- Hood over a height encoder and its cables on the front wall of a warehouse vehicle; it also carries the radio aerial.
- Datum: the wall's front face, the hood's own centre line, floor.
- Below: a shelf 124 wide and 60 deep, its top at height 548.
- Inside: encoder and plug up to height 620; cables that rise to about 700 and enter the wall at 660.
- Crossing behind: a 16 x 16 mm bar on the wall, from height 591 to 607, wider than the hood.
- Wall threads: M5, 75 mm either side of centre, at heights 621 and 675. The wall ends at height 695; from there a lid slopes up and back.
- Aerial: M6 stud, 112 mm whip, upright, 11 mm right of centre and 30 in front of the wall.
- Room: a crossbar rises past, 83 mm in front of the wall.
- Its screws must be reached from the front, and it must come off without disturbing the encoder. 40 a year.

Forty a year suits laser cutting and folding, with no tool to pay for. I take 1.5 mm stainless steel and polish it, which also breaks the edges and saves a coat of paint.

The hood is one blank: a front, a top and two sides, 124 wide and 60 deep like the shelf. That leaves 23 mm to the passing crossbar. It starts 0.5 mm above the shelf and ends at height 738, well over the cables. Above the wall its back stays open, 41 mm high; fingers reach the aerial's lead there, but dust and small things can also fall in.

The bar on the wall would stop the sides, so each has a notch that clears it by 1 mm. Above the notch the sides fold outward into two feet, from height 609 to 690, with 5.5 mm holes for the M5 screws. With the crossbar down, all four are reached from the front; the hood then comes 18 mm forward, clear of the bar, and lifts off upward once the aerial's lead is undone.

The top has a 6.6 mm hole for the aerial. A slit 3 mm wide runs up the front from a 5 mm eye.

The part in build123d (millimetres):

```python
"""Sensor cover."""

import math
from build123d import *

SIDES = (1, -1)  # right, left
EDGE_BREAK = 0.3  # chamfer that belt and brush leave on the cut edges that a hand meets
CLEAR = {3: 3.4, 4: 4.5, 5: 5.5, 6: 6.6, 8: 9, 10: 11, 12: 13.5}  # ISO 273 medium
STOP_BAR = 16
STOP_BAR_Z = 591
COVER_X, COVER_W, COVER_D, COVER_T, COVER_TOP, COVER_WING = 153, 124, 60, 1.5, 738, (23, 609, 690)
COVER_SCREWS = [(COVER_X + s * 75, z) for s in SIDES for z in (621, 675)]
SLIT_X = 146
SLIT_LOW = 636
SLIT_EYE = 5
AERIAL_X = 164
SHELF_Z = 538
SHELF_T = 10
X, Y, Z = Vector(1, 0, 0), Vector(0, 1, 0), Vector(0, 0, 1)


def rounded_corners(points, radii):
    """For each corner of a path: where its arc starts, its middle and where it ends."""
    arcs = []
    for before, corner, after, radius in zip(points, points[1:], points[2:], radii):
        back, on = (before - corner).normalized(), (after - corner).normalized()
        half = math.radians(back.get_angle(on)) / 2
        reach = radius / math.tan(half)
        arcs.append((corner + back * reach, corner + (back + on).normalized() * (radius / math.sin(half) - radius), corner + on * reach))
    return arcs


def outline(*corners):
    """A face through the corners (u, v), or (u, v, radius) where one is rounded."""
    points, radii = [Vector(*c[:2]) for c in corners], [c[2] if len(c) > 2 else 0 for c in corners]
    arcs = rounded_corners([points[-1], *points, points[0]], radii)
    edges = [Edge.make_line(a[2], b[0]) for a, b in zip(arcs, arcs[1:] + arcs[:1]) if (a[2] - b[0]).length > 1e-6]
    face = Face(Wire(edges + [Edge.make_three_point_arc(*a) for a, r in zip(arcs, radii) if r]))
    return face if face.normal_at().Z > 0 else -face


def window(u0, u1, v0, v1, radius=0):
    return outline((u0, v0, radius), (u1, v0, radius), (u1, v1, radius), (u0, v1, radius))


def holes(diameter, spots):
    return [Pos(*spot) * Face(Wire.make_circle(diameter / 2)) for spot in spots]


def fold(edge, angle, span, thickness, radius):
    """One bend of a sheet, and the plane of the flange beyond it.
    edge lies on a face of the sheet: x along the bend, y onward, z out of the metal. A positive angle folds toward -z."""
    axis = Axis(edge.from_local_coords((0, 0, -radius - thickness if angle > 0 else radius)), edge.x_dir * (-1 if angle > 0 else 1))
    section = Face(Wire.make_polygon([edge.from_local_coords((u, 0, w)) for u, w in ((span[0], 0), (span[1], 0), (span[1], -thickness), (span[0], -thickness))]))
    turned = Axis((0, 0, 0), axis.direction)
    flange = Plane((edge.origin - axis.position).rotate(turned, abs(angle)) + axis.position, edge.x_dir, edge.z_dir.rotate(turned, abs(angle)))
    return Solid.revolve(section, abs(angle), axis), flange


def cut_edges(piece, thickness):
    """Where the beam's cuts meet the two faces of a sheet or plate. Round holes that a screw or a fitting covers are left out."""
    lengths = lambda face: [e.length for e in face.edges()]
    is_cut = lambda face: 2 * face.area < thickness * sum(lengths(face)) and any(abs(length - thickness) < 0.001 for length in lengths(face))
    edges = [e for face in piece.faces() if not is_cut(face) for e in face.edges()]
    return [e for e in edges if edges.count(e) == 1 and not (e.is_closed and e.radius < 20)]


def raw_sensor_cover():
    """The bright hat over the height encoder; x = 0 is its middle, y = 0 the bulkhead."""
    t, back = COVER_T, 2 * COVER_T
    half, low, high, deep = COVER_W / 2 - back, SHELF_Z + SHELF_T + 0.5, COVER_TOP - back, COVER_D - 2 * back
    wing, wing_low, wing_top = COVER_WING
    with BuildPart() as cover:
        with BuildSketch(Plane.XZ.offset(COVER_D)):
            add(window(-half, half, low, high))
            add(window(SLIT_X - COVER_X - 1.5, SLIT_X - COVER_X + 1.5, SLIT_LOW, high - 4, 1.5), mode=Mode.SUBTRACT)  # it stops short of the bend
            add(holes(SLIT_EYE, [(SLIT_X - COVER_X, SLIT_LOW)]), mode=Mode.SUBTRACT)
        extrude(amount=-t)
        bend, top = fold(Plane((0, -COVER_D, high), X, -Y), 90, (-half, half), t, t)
        add(bend)
        with BuildSketch(top):
            add(window(-half, half, 0, deep))
            add(holes(CLEAR[6], [(AERIAL_X - COVER_X, COVER_D / 2 - back)]), mode=Mode.SUBTRACT)
        extrude(amount=-t)
        for s in SIDES:
            up = lambda *zs: sorted(-s * z for z in zs)
            bend, wall = fold(Plane((s * half, -COVER_D, 0), -Z * s, -Y), 90, up(low, high), t, t)
            add(bend)
            with BuildSketch(wall):
                add(window(*up(low, high), 0, deep))
                add(window(*up(STOP_BAR_Z - 1, STOP_BAR_Z + STOP_BAR + 1), deep + back - STOP_BAR - 1, COVER_D), mode=Mode.SUBTRACT)  # steps over the stop bar
            extrude(amount=-t)
            bend, foot = fold(wall.shift_origin(wall.from_local_coords((0, deep))), -90, up(wing_low, wing_top), t, t)
            add(bend)
            with BuildSketch(foot):
                add(outline((-s * wing_low, 0), (-s * wing_low, wing - t, 3), (-s * wing_top, wing - t, 3), (-s * wing_top, 0)))
                add(holes(CLEAR[5], [(-s * z, x - COVER_X - COVER_W / 2 - t) for x, z in COVER_SCREWS if x > COVER_X]), mode=Mode.SUBTRACT)
            extrude(amount=-t)
    return cover.part


raw = raw_sensor_cover()
thickness = COVER_T

wedges, flats = [], raw.faces().filter_by(GeomType.PLANE)
for edge in cut_edges(raw, thickness):
    normals = [face.normal_at() for face in flats if edge in face.edges()]
    if edge.geom_type == GeomType.LINE and len(normals) == 2:
        wedges.append(Solid.extrude(Face(Wire.make_polygon([edge @ 0, *(edge @ 0 - n * EDGE_BREAK for n in normals)])), edge @ 1 - edge @ 0))
with BuildPart() as hood:
    add(raw)
    add(wedges, mode=Mode.SUBTRACT)

result = hood.part
```
